A piston has to stop at an exact, adjustable place, and this sleeve is what it hits: 180,000 times a year, with up to 1,150 N.

Datum is the outer face of the flange that holds the sleeve, outward positive. The flange is threaded M16×1 from −14.7 to −1.2 mm. The piston's end face must stop at −16.15 mm, adjustable by 0.63 mm either way; it has an 11 mm hole in its middle. A shock absorber threaded M10×1, 36 mm long, screws through the sleeve and projects at both ends. Outside the flange a nut, threaded M16×1 for 7.4 mm, locks the sleeve. Fitters set the stop with the nut off. Make 400 a year.

The sleeve is 22 mm long: 16.15 mm inward to the piston and 5.85 mm outside for the nut. Turned fully outward it shows 6.5 mm, still within the nut's 7.4 mm of thread.

The absorber's M10×1 inside the M16×1 leaves about 2.4 mm of wall between the threads. Over that section 1,150 N makes only 12 MPa. The contact is harder on it: the piston meets a ring between 11 and 14.6 mm diameter, 72 mm², at 16 MPa and 180,000 times a year. That calls for 42CrMo4, hardened and tempered, so the end doesn't peen and shift the setting.

Two flats, 14 mm across and 4 mm long, take a spanner at the outer end. The nut still grips the thread left between them. Everything but the flats is turned.

The part in CadQuery (millimetres):

```python
"""Stop sleeve. Z = 0 is the end that the piston hits, at -16.15 mm from the flange's outer face in the middle setting; Z points outward."""

import cadquery as cq

STOP_THREAD = 16
STOP_LENGTH = 22
STOP_FLATS = 14
STOP_FLATS_L = 4
ABSORBER_D = 10
SIDES = (1, -1)


def half_section(points):
    """For a turned piece: (diameter, z)."""
    return cq.Workplane("XZ").polyline([(d / 2, z) for d, z in points]).close()


def stop_sleeve_outline():
    return [(STOP_THREAD - 1.4, 0), (STOP_THREAD, 0.7), (STOP_THREAD, STOP_LENGTH - 0.7), (STOP_THREAD - 1.4, STOP_LENGTH)]


sleeve = half_section([(ABSORBER_D, 0), *stop_sleeve_outline(), (ABSORBER_D, STOP_LENGTH)]).revolve(360, (0, 0, 0), (0, 1, 0))
for side in SIDES:  # for the spanner that sets the piston's stop
    sleeve = sleeve.cut(
        cq.Workplane("XY", origin=(0, side * (STOP_FLATS / 2 + STOP_THREAD / 2), STOP_LENGTH - STOP_FLATS_L))
        .box(2 * STOP_THREAD, STOP_THREAD, STOP_FLATS_L, centered=(True, True, False))
    )

result = sleeve
```
